A coil spring presses down the tail of a vehicle's wheel arm. It needs an end piece at top and bottom, the same part for both.

The spring is 32 mm outside, of 2.5 mm wire, so 27 mm inside. It stands 40 mm long at 52 N, and at worst is squeezed to 27 mm at 97 N. The arm tilts up to 3.4° against the upper support while this happens, so the two end pieces must not meet inside the spring.

The lower piece stands on the arm's 10 mm wide edge, the upper one under a bracket 20 mm wide. Both supports have an M5 thread on the spring's axis. The spring shuffles a little with every floor joint, nobody will grease it, and the hall is dusty. 800 a year, four to a vehicle.

Steel coils shuffling on steel would wear and squeak without grease, so the seat is acetal. It is turned, drilled, countersunk and parted off in one holding.

A 34 mm flange, 4 mm thick, carries the whole end coil. A 26 mm spigot guides the spring with 1 mm of play on the diameter, and its chamfered end leads the coil on. The spigot stands 9 mm above the flange. At the shortest spring length two of them take 18 of the 27 mm, and the tilt costs about 1 mm more, so 8 mm stays free.

The supports are narrower than the spring. The 13 mm deep core at the spigot bridges them, and the coil overhangs it by only a few millimetres. At 97 N the coil presses on the flange with about 0.4 MPa.

A 5.5 mm hole with a countersink takes the M5 screw, whose head lies flush with the spigot's end.

The part in FreeCAD (millimetres):

```python
"""Spring seat. One is screwed on the rocker's tail and one under the spring bracket, which lie at z = 0. Its spigot guides the spring."""

import FreeCAD as App
import Part
from FreeCAD import Vector

SEAT_FLANGE, SEAT_SPIGOT, SEAT_L = (34, 4), 26, 13
CLEARANCE = {3: 3.4, 4: 4.5, 5: 5.5, 6: 6.6, 8: 9}
SINK = {3: 6.72, 4: 8.96, 5: 11.2}  # ISO 10642 heads
Z = Vector(0, 0, 1)


def turned(*profile):
    """A revolve of the closed profile [(diameter, z), ...] about Z."""
    points = [Vector(d / 2, 0, z) for d, z in profile]
    section = Part.Face(Part.makePolygon(points + points[:1]))
    return section.revolve(Vector(0, 0, 0), Z, 360)


SEAT_OUTSIDE = [(SEAT_SPIGOT - 2, SEAT_L), (SEAT_SPIGOT, SEAT_L - 1), (SEAT_SPIGOT, SEAT_FLANGE[1]), SEAT_FLANGE, (SEAT_FLANGE[0], 0)]
SEAT_HOLE = [(CLEARANCE[5], 0), (CLEARANCE[5], SEAT_L - (SINK[5] - CLEARANCE[5]) / 2), (SINK[5], SEAT_L)]

cup = turned(*SEAT_HOLE, *SEAT_OUTSIDE)

result = cup
Part.show(result)
```
